The body houses a lathe's three-jaw power chuck. Depths run back from its front face; jaws at 0, 120 and 240°.

1. Guide each jaw radially: neck 34.96 mm; flanges 56 mm, 21.02 to 35.98 mm deep; 30 mm rib to 38 mm; 16 mm web to 76 mm deep, 81 mm radius at the rib, 78 mm from 38.3 mm deep.
2. Each jaw takes 28 kN outward, 20 mm ahead of the face, balanced 54 mm behind it.
3. Guide a 123.94 mm plunger, fluted to clear the bolts, and stop it at 32 mm. Its 16 mm stroke back draws each jaw 3.7 mm inward on a 13° wedge; mark this on the face. Its rim springs outward at the jaws.
4. Adapter: 170 H6 register, 86 to 91 mm; three M6 on 150 mm at 60, 180 and 300°.
5. Six M12 bolts on 133.4 mm, 15° either side of those angles, heads seated at 14 mm; M8 stops in line on 182 mm.
6. Cover: 81.9 x 8 mm, 56.5 mm tube, three M5 on 70 mm, likewise.
7. M10 eyebolt in the side.
8. 1,500 a year.

Tipping governs this part: 28 kN on a 74 mm arm puts 2.1 kN m into each guideway. I use a tempered 42CrMo4 forging, turned, milled and drilled, with ways and bore induction hardened and ground against wear.

Each way has a 35 mm neck and a 58 x 15 mm head. That gives 0.04 mm of play on the neck and in height, and 1 mm beside each flange, so only the neck guides sideways. The ways are open at both ends for the T-cutter, and their heads have 1 mm root radii to ease the stress.

The bore is 124 mm. The 13 mm bolt holes break into it by 1.8 mm, because plunger and bolts overlap. Shallow scallops, 1 mm deep at each jaw, give the plunger's rim room to spring. Pockets 20 mm wide, out to 83 mm radius, clear the jaws' webs. The outside is 210 mm, which leaves 10 mm of metal outside the M8 threads.

The part in FreeCAD (millimetres):

```python
"""Body."""

import FreeCAD as App
import Part
from FreeCAD import Vector
from math import cos, radians, sin, tan

JAWS = 3
JAW_ANGLES = [k * 360 / JAWS for k in range(JAWS)]
BETWEEN = 180 / JAWS
MID_ANGLES = [a + BETWEEN for a in JAW_ANGLES]
STROKE = 16
EDGE = 0.5
BODY_D, BODY_L, RIM_CHAMFER, BACK_CHAMFER = 210, 91, 2.5, 1
FACE_RINGS, FACE_RING_DEPTH = (97, 162), 0.5
COVER_D, COVER_Z = 82, -8
RECESS_D, RECESS_Z = 170, -86  # power chuck recess 170 H6 x 5
BORE_D, BORE_Z = 124, -32  # the bolt holes break into it
BOLT_CIRCLE, BOLT_D, BOLT_SINK_D, BOLT_CHAMFER = 133.4, 13, 20, 0.8  # ISO 702-1 A2-6, M12
BOLT_SINK = 14
BOLT_ANGLES = [a + side * 15 for a in MID_ANGLES for side in (-1, 1)]
STOP_CIRCLE, STOP_M, STOP_DEPTH, STOP_SINK_D = 182, 8, 12, 10
EYE_M, EYE_Z, EYE_DEPTH, EYE_SINK_D = 10, -42, 18, 11.5
POCKET_W, POCKET_X = 20, 73  # room for the hooks' webs
SCALLOP_X, SCALLOP_R = 6, 57  # room for the plunger's lips to spring
MARK_X, MARK_Y, MARK_L, MARK_DEPTH = 93.2, -18.5, 4, 0.3  # stroke marks beside the first jaw
PITCH = {5: 0.8, 6: 1, 8: 1.25, 10: 1.5, 12: 1.75}
CORE = {5: 4.2, 6: 5, 8: 6.8, 10: 8.5, 12: 10.2}
POINT = 118
JAW_W = 35
WAY_W = 58
WAY_FRONT = -21
WAY_BACK = -36
CHANNEL_W = 32
CHANNEL_Z = -38.3
ROOT_R = 1  # at the roots of the guideways
WEDGE = 13  # degrees from the axis
SLOPE = tan(radians(WEDGE))
JAW_STROKE = STROKE * SLOPE
TUBE_D = 57
COVER_CIRCLE = 70
COVER_M = 5
COVER_DEPTH = 8.5
ADAPTER_CIRCLE, ADAPTER_M, ADAPTER_DEPTH = 150, 6, 12
X, Y, Z = Vector(1, 0, 0), Vector(0, 1, 0), Vector(0, 0, 1)


def on_circle(d, angles):
    return [(d / 2 * cos(radians(a)), d / 2 * sin(radians(a))) for a in angles]


def from_front(z, points):
    return [App.Placement(Vector(x, y, z), App.Rotation()) for x, y in points]


def from_back(z, points):
    return [App.Placement(Vector(x, y, z), App.Rotation(X, 180)) for x, y in points]


def radial(r, angle, z):
    """A place whose Z points away from the chuck's axis."""
    return (App.Placement(Vector(), App.Rotation(Z, angle))
            * App.Placement(Vector(r, 0, z), App.Rotation(Y, 90)))


def placed(shape, places):
    return [shape.transformed(p.toMatrix()) for p in places]


def turned(points):
    """A solid of revolution about Z from (radius, height) points."""
    wire = Part.makePolygon([Vector(r, 0, z) for r, z in points + points[:1]])
    return Part.Face(wire).revolve(Vector(), Z, 360)


def drill_point(d):
    return d / 2 / tan(radians(POINT / 2))


def drilled(m, depth):
    """Depth of the tap drill's tip for a blind thread."""
    return depth + 2.5 * PITCH[m] + drill_point(CORE[m])


def tapped_hole(m, depth, sink_d=0):
    d, tip = CORE[m], drilled(m, depth)
    points = [(0, 0), (0, -tip), (d / 2, drill_point(d) - tip), (d / 2, -depth), (m / 2, -depth)]
    if sink_d:
        points += [(m / 2, (m - sink_d) / 2), (sink_d / 2, 0)]
    else:
        points += [(m / 2, 0)]
    return turned(points)


def bar(x0, x1, width, z0, z1):
    """A block along a jaw's centre line."""
    return Part.makeBox(x1 - x0, width, z1 - z0, Vector(x0, -width / 2, z0))


def stroke_marks():
    """Place and length of the ticks for open, mid-stroke and shut."""
    return [(MARK_X - k * JAW_STROKE / 2, MARK_L * (1 + k % 2)) for k in range(3)]


profile = [(COVER_D / 2, 0), (COVER_D / 2, COVER_Z), (TUBE_D / 2, COVER_Z), (TUBE_D / 2, BORE_Z),
           (BORE_D / 2, BORE_Z), (BORE_D / 2, RECESS_Z + EDGE), (BORE_D / 2 + EDGE, RECESS_Z),
           (RECESS_D / 2, RECESS_Z), (RECESS_D / 2, EDGE - BODY_L), (RECESS_D / 2 + EDGE, -BODY_L),
           (BODY_D / 2 - BACK_CHAMFER, -BODY_L), (BODY_D / 2, BACK_CHAMFER - BODY_L),
           (BODY_D / 2, -RIM_CHAMFER), (BODY_D / 2 - RIM_CHAMFER, 0)]
for d in reversed(FACE_RINGS):
    profile += [(d / 2 + FACE_RING_DEPTH, 0), (d / 2, -FACE_RING_DEPTH), (d / 2 - FACE_RING_DEPTH, 0)]
body = turned(profile)

# T guideways
way = bar(0, BODY_D / 2 + 1, WAY_W, WAY_BACK, WAY_FRONT)
way = way.makeFillet(ROOT_R, [e for e in way.Edges if e.BoundBox.XLength > 1])
for tool in (bar(0, BODY_D / 2 + 1, JAW_W, WAY_BACK, 0),
             bar(0, BODY_D / 2 + 1, CHANNEL_W, CHANNEL_Z, 0),
             way):
    for a in JAW_ANGLES:
        body = body.cut(tool.rotated(Vector(), Z, a))
body = body.removeSplitter()

corners = [Vector(POCKET_X, POCKET_W / 2, RECESS_Z), Vector(0, POCKET_W / 2, RECESS_Z),
           Vector(0, -POCKET_W / 2, RECESS_Z), Vector(POCKET_X, -POCKET_W / 2, RECESS_Z)]
end = Part.Arc(corners[-1], Vector(POCKET_X + POCKET_W / 2, 0, RECESS_Z), corners[0])
outline = Part.Wire(Part.makePolygon(corners).Edges + [end.toShape()])
pocket = Part.Face(outline).extrude(Vector(0, 0, BORE_Z - RECESS_Z))
scallop = Part.makeCylinder(SCALLOP_R, BORE_Z - RECESS_Z, Vector(SCALLOP_X, 0, RECESS_Z))
for tool in (pocket, scallop):
    for a in JAW_ANGLES:
        body = body.cut(tool.rotated(Vector(), Z, a))
body = body.removeSplitter()

for x, length in stroke_marks():
    tick = Part.makePolygon([Vector(x + MARK_DEPTH, MARK_Y, 0), Vector(x, MARK_Y, MARK_DEPTH),
                             Vector(x - MARK_DEPTH, MARK_Y, 0), Vector(x, MARK_Y, -MARK_DEPTH),
                             Vector(x + MARK_DEPTH, MARK_Y, 0)])
    body = body.cut(Part.Face(tick).extrude(Vector(0, -length, 0)))

# Mounting bolts, work stops, cover, eyebolt and adapter
bolt_hole = turned([(0, 0), (0, -BODY_L), (BOLT_D / 2, -BODY_L), (BOLT_D / 2, -BOLT_SINK),
                    (BOLT_SINK_D / 2, -BOLT_SINK), (BOLT_SINK_D / 2, -BOLT_CHAMFER),
                    (BOLT_SINK_D / 2 + BOLT_CHAMFER, 0)])
holes = placed(bolt_hole, from_front(0, on_circle(BOLT_CIRCLE, BOLT_ANGLES)))
holes += placed(tapped_hole(STOP_M, STOP_DEPTH, STOP_SINK_D),
                from_front(0, on_circle(STOP_CIRCLE, BOLT_ANGLES)))
holes += placed(tapped_hole(COVER_M, COVER_DEPTH),
                from_front(COVER_Z, on_circle(COVER_CIRCLE, MID_ANGLES)))
holes += placed(tapped_hole(EYE_M, EYE_DEPTH, EYE_SINK_D), [radial(BODY_D / 2, BETWEEN, EYE_Z)])
holes += placed(tapped_hole(ADAPTER_M, ADAPTER_DEPTH),
                from_back(RECESS_Z, on_circle(ADAPTER_CIRCLE, MID_ANGLES)))
for hole in holes:
    body = body.cut(hole)

result = body.removeSplitter()
Part.show(result)
```
